The vertical slide of a router is a face plate, 305 mm high, with a side plate on each edge; this is the side plate. Heights are from its lower end and depths from the face plate's rear. Six M6 screws come through the face plate at heights of 12 to 277 mm, 53 mm apart, on a line 10 mm outboard of a guide pad. That pad lies against the inner side and has M6 threads 17.5 mm deep at heights of 83, 138 and 193 mm. The linear guide behind it must be shielded from chips, and oiled through plugged M6 openings 58 mm deep at 148 and 293 mm. A fixed plate stands 83 mm deep; outboard of the pad there is 28 mm of room, screw heads included, but only 25 mm from a depth of 67 mm on, where the left side plate passes a switch box. The cutter's side load puts 27 N m into each side plate. Yearly need: 80.

Everything here lies on flat faces, so I saw the piece from aluminium 6061-T6 flat bar, 80 x 20 mm, to 305 mm, and only drill and tap it.

- Thickness, 20 mm: the face plate's screws enter the front edge on its centreline, 10 mm from the pad. An M6 thread there keeps 7 mm of metal on each side. Outboard, 8 mm is left for screw heads. The switch box is passed with 5 mm to spare, and the heads end short of it, 63 mm deep.
- Depth, 80 mm: it covers the guide from the side and stops 3 mm short of the fixed plate.
- Front edge: six M6 threads, 13 mm deep, spread the 27 N m over nearly the full height.
- Side: three 6.6 mm clearance holes let screws pull the pad against the inner face, and two M6 threads right through serve as oil openings, closed by screws.

All the side holes go right through, so the same piece fits left and right.

The model, in build123d:

```python
"""Slide cheek."""

from build123d import *

RIGHT = (1, 0, 0)
FRONT = (0, -1, 0)
HANGING = (Align.CENTER, Align.CENTER, Align.MAX)
PITCH = {3: 0.5, 4: 0.7, 5: 0.8, 6: 1, 8: 1.25, 10: 1.5, 16: 2}
TAP_DRILL = {3: 2.5, 4: 3.3, 5: 4.2, 6: 5, 8: 6.8, 10: 8.5, 16: 14}
CLEAR = {3: 3.4, 4: 4.5, 5: 5.5, 6: 6.6, 8: 9, 10: 11}
GUIDE = {20: dict(high=17.5, waist=14.6, hole=6, sink=8.5, m=5, top=30, gap=4.6, wide=44, long=77.5, steel=50.5, along=36, across=32, deep=6),
         15: dict(high=15, waist=11, hole=4.5, sink=5.3, m=4, top=28, gap=4.3, wide=34, long=61.4, steel=39.4, along=26, across=26, deep=5)}
BACK_Y = 343
Z_GUIDE_Z = 1165
SLIDE_T = 12
SLIDE_H = 305
SLIDE_Y = 268
SLIDE_Z = 1027
CHEEK_T, CHEEK_D = 20, 80
CHEEK_SCREW_ZS = [12 + 53 * k for k in range(6)]
CHEEK_OIL_HOLES = [(58, z) for z in (148, 293)]
RISER_PAD_T = BACK_Y - GUIDE[15]["top"] - SLIDE_Y - SLIDE_T
RISER_PAD_ZS = (-55, 0, 55)


def facing(point, way):
    return Location(Plane(origin=point, z_dir=way))


def slab(x0, x1, y0, y1, z0, z1, mode=Mode.ADD):
    with Locations(((x0 + x1) / 2, (y0 + y1) / 2, (z0 + z1) / 2)):
        Box(x1 - x0, y1 - y0, z1 - z0, mode=mode)


def drilled(d, deep, way, points):
    with Locations(*[facing(p, way) for p in points]):
        Cylinder(d / 2, deep, align=HANGING, mode=Mode.SUBTRACT)


def tapped(m, deep, way, points, blind=False):
    drilled(m, deep, way, points)
    if blind:
        drilled(TAP_DRILL[m], deep + 2 * PITCH[m], way, points)


with BuildPart() as cheek:
    slab(-CHEEK_T / 2, CHEEK_T / 2, 0, CHEEK_D, 0, SLIDE_H)
    tapped(6, 13, FRONT, [(0, 0, z) for z in CHEEK_SCREW_ZS], blind=True)
    drilled(CLEAR[6], CHEEK_T, RIGHT, [(CHEEK_T / 2, RISER_PAD_T / 2, Z_GUIDE_Z - SLIDE_Z + z) for z in RISER_PAD_ZS])
    tapped(6, CHEEK_T, RIGHT, [(CHEEK_T / 2, y, z) for y, z in CHEEK_OIL_HOLES])

result = cheek.part
```
